Water and coolant must not enter a motor under its power connector. The connector's flange, 44.45 mm square, is screwed down at four corners, 34.93 mm apart, onto a metal seat. Around the seat's 37.4 mm opening is a round recess, 44 mm across and 0.85 deep, measured from the seat's top. The flange must still touch bare metal outside the recess, because it is earthed there. The connector's rear shell, 35 mm across, passes through the opening. The seat reaches about 95 °C, and the joint should hold to IP67. With one in each motor, 2,000 are used a year.

The recess sets the squeeze, so a plain flat ring is enough and the screws cannot crush it. From 1.0 mm sheet down to 0.85 is 15%, and then the flange lands on metal and is earthed. Ordinary 1.0 mm sheet can be 0.2 mm too thin, though, and a ring of 0.8 would not even reach the flange. So each sheet must be gauged before it is cut, and only 0.95 to 1.1 mm used, which gives 11 to 23%.

Nitrile resists coolant and oil and bears 95 °C, though with little to spare. It is cut from sheet on a steel-rule die, which costs little at this number.

The outside is 43.5 mm, a quarter of a millimetre clear of the recess all round, so the ring drops in flat. The bore is 37.5, barely wider than the opening, which leaves a sealing face 3 mm wide. Squeezed rubber has to go somewhere: the recess holds about 360 mm³ and the ring has 382, so the rest swells inward, where there are 1.25 mm to the shell.

The part in CadQuery (millimetres):

```python
"""Power gasket."""

import cadquery as cq

LEAD = 0.5  # play of the ring in the recess, on the diameter
GASKET_T = 1.0
PEDESTAL_BORE = 37.5
GASKET_RECESS_D = 44

POWER_GASKET_D = (PEDESTAL_BORE, GASKET_RECESS_D - LEAD)

gasket = (
    cq.Workplane("XY")
    .circle(POWER_GASKET_D[1] / 2)
    .circle(POWER_GASKET_D[0] / 2)
    .extrude(GASKET_T)
)

result = gasket
```
